The handle of a fly reel spins on this part, which is fixed for good in the spool's front flange. Heights are from the flange's outer face.

The flange is aluminium, 1.4 mm thick here, with a 3.5 mm hole that is countersunk at 90° to 4.4 mm on its inner side. Fly line lies against that side, so nothing may stand out from it. The handle is plastic and 15 mm long. Its 5.0 mm bore runs through the first 13.4 mm, then opens into a recess 6.5 mm across. It must turn freely, must not come off, and nothing hard should stand proud of its end.

Fingers push sideways with up to 52 N, normally at mid-length but sometimes at the very end. It gets wet, and is oiled now and then. We build 1,200 reels a year, with one handle each.

A thread in 1.4 mm of aluminium would hold poorly, so the pin is pressed in and peened. Its 3.52 mm shank grips the 3.5 mm hole, and its end fills the countersink flush with the line side. A shoulder on the outer face takes the side load.

The shank is the weakest section. 52 N at mid-handle gives 52 × 7.5 = 390 N·mm and 91 MPa; at the handle's end it is twice that, about 182 MPa, even if the shoulder takes no share. 304 stainless stands this, can be peened and does not rust.

The journal is 4.85 mm, 0.15 mm under the bore, and 13.7 mm long, which leaves the handle 0.3 mm of end play. A head 6.2 mm across and 1.2 mm thick keeps the handle on. Its top is at 14.9 mm, just inside the recess. The whole pin is turned from bar in one piece.

The model, in FreeCAD:

```python
"""Knob pin. Its shoulder lies on z = 0; below it the end is pressed into the flange and peened flush."""

import FreeCAD as App
import Part
from FreeCAD import Vector

SNUG = 0.02
LEAD_IN = 0.3
SPOOL_R, FLANGE_T, FRONT_Z = 36.6, 1, 1.4
ARBOR_R = 9
FRONT_ROOT_T = 2
VENT_ROWS = [(32, 5.5, 9), (25.5, 6, 0), (19.5, 4.3, 9), (15.5, 3.2, 0)]
KNOB_AT = VENT_ROWS[1][0]
KNOB_L = 15
KNOB_BORE = 5
KNOB_PLAY = 0.15
PIN_D = 3.5
PIN_HEAD_D = 6.2
PIN_HEAD_T = 1.2
PIN_SINK_D = 4.4
RECESS_DEPTH = 1.6
PIN_Z = FRONT_Z + FRONT_ROOT_T - (FRONT_ROOT_T - FLANGE_T) * (KNOB_AT - ARBOR_R) / (SPOOL_R - ARBOR_R)

head, end, shank = KNOB_L - RECESS_DEPTH + 2 * KNOB_PLAY, FRONT_Z - PIN_Z, PIN_D + SNUG
body = KNOB_BORE - KNOB_PLAY

profile = Part.makePolygon([
    Vector(0, 0, end),
    Vector(PIN_SINK_D / 2, 0, end),
    Vector(shank / 2, 0, end + (PIN_SINK_D - shank) / 2),
    Vector(shank / 2, 0, 0),
    Vector(body / 2, 0, 0),
    Vector(body / 2, 0, head),
    Vector(PIN_HEAD_D / 2, 0, head),
    Vector(PIN_HEAD_D / 2, 0, head + PIN_HEAD_T - LEAD_IN),
    Vector(PIN_HEAD_D / 2 - LEAD_IN, 0, head + PIN_HEAD_T),
    Vector(0, 0, head + PIN_HEAD_T),
    Vector(0, 0, end),
])
pin = Part.Face(profile).revolve(Vector(0, 0, 0), Vector(0, 0, 1), 360)

result = pin
Part.show(result)
```
